This pinion and its shaft drive the last axis of a hollow wrist. The datum is the floor of the gear chamber; plus is forward.

The mating gear has 86 teeth of module 1.5 at 20°, lies at +3 to +17 mm, and its axis is 87 mm away. A larger gear starts at +19 mm and overlaps the pinion's place. The recess for the pinion is 51 mm in bore. Two ball bearings, 20 x 37 x 9, sit at -9 to 0 and at -62 to -53 mm; a 20 x 1.2 circlip goes behind the rear one.

A clamp coupling of 14 mm bore ends at -67 mm. The driving shaft in it ends at -93 mm, and must not be touched. During assembly the coupling can't be seen and may hang 3 mm low.

Peak torque is 24.4 Nm, reversing. 150 a year.

The centre distance gives 2 × 87 / 1.5 - 86 = 30 teeth and a tip diameter of 48 mm. The teeth end at +17 mm, 2 mm before the larger gear, which they would otherwise hit.

Teeth and shaft are one piece of 16MnCr5, cut, case-hardened and ground, so no joint lies between them. The tooth force is 24.4 / 0.0225 = 1.08 kN, or 1.15 kN with its radial part. It acts 14.5 mm ahead of the front bearing's middle, and the bearings are 53 mm apart, so the front one carries 1.15 × 67.5 / 53 = 1.5 kN.

A 24 mm collar, 3 mm long, sets the teeth off the chamber's floor and bears on the inner ring only. A groove behind the rear bearing takes the circlip.

The tail is 13.98 mm and has 24 mm in the coupling, 19 of them at full diameter. Its shear is 45 MPa at the peak. It ends in a cone that starts at 8 mm diameter, so it finds a 14 mm bore that hangs 3 mm off.

The model, in CadQuery:

```python
"""Axis 6 pinion."""

import math
import cadquery as cq

LEAD_IN = 0.5
GEAR_PLAY = 0.02
GEAR_W = 14
WRIST_MODULE = 1.5
PINION_TEETH = 30
PINION_Z = 1150
SHAFT_TO = 1080
SHAFT_END = 14
SPIGOT_FROM = 1085
CHAMBER_FLOOR = 1147
PINION_BEARING = (20, 37, 9)


def polar(r, angle):
    return r * math.cos(math.radians(angle)), r * math.sin(math.radians(angle))


def tooth_half_angle(module, teeth, r, play):
    """Half of an involute tooth's angular width at radius r, in radians."""
    base, involute = module * teeth / 2 * math.cos(math.radians(20)), lambda a: math.tan(a) - a
    return (math.pi / 2 - play / module) / teeth + involute(math.radians(20)) - involute(math.acos(min(base / r, 1)))


def spur_outline(module, teeth, z):
    pitch = module * teeth / 2
    root, tip = pitch - 1.25 * module, pitch + module
    low = pitch * math.cos(math.radians(20))
    middle = (low + tip) / 2

    def at(r, side, n):
        half = math.degrees(tooth_half_angle(module, teeth, r, GEAR_PLAY * module))
        return polar(r, 360 * n / teeth + side * half)

    wp = cq.Workplane("XY", origin=(0, 0, z)).moveTo(*at(root, -1, 0))
    for k in range(teeth):
        wp = (
            wp.lineTo(*at(low, -1, k))
            .threePointArc(at(middle, -1, k), at(tip, -1, k))
            .threePointArc(at(tip, 0, k), at(tip, 1, k))
            .threePointArc(at(middle, 1, k), at(low, 1, k))
            .lineTo(*at(root, 1, k))
            .threePointArc(at(root, 0, k + 0.5), at(root, -1, (k + 1) % teeth))
        )
    return wp.close()


PINION_END = SHAFT_TO - 24
PINION_JOURNAL = PINION_BEARING[0] + 0.012  # m5

# z = 0 is the gear chamber's floor. Its cone finds the coupling of a shaft that hangs 3 off.
r = PINION_JOURNAL / 2
z0 = PINION_Z - CHAMBER_FLOOR
rear = SPIGOT_FROM - CHAMBER_FLOOR
end = PINION_END - CHAMBER_FLOOR

shaft = (
    cq.Workplane("XZ")
    .polyline([
        (0, end),
        (SHAFT_END / 2 - 3, end),
        (SHAFT_END / 2 - 0.01, end + 5),
        (SHAFT_END / 2 - 0.01, rear - 4.5),
        (r - LEAD_IN, rear - 4.5),
        (r, rear - 4.5 + LEAD_IN),
        (r, rear - 1.3),
        (9.5, rear - 1.3),
        (9.5, rear),
        (r, rear),
        (r, 0),
        (12, 0),
        (12, z0),
        (0, z0),
    ])
    .close()
    .revolve(360, (0, 0, 0), (0, 1, 0))
)

gear = spur_outline(WRIST_MODULE, PINION_TEETH, z0).extrude(GEAR_W)

result = shaft.union(gear)
```
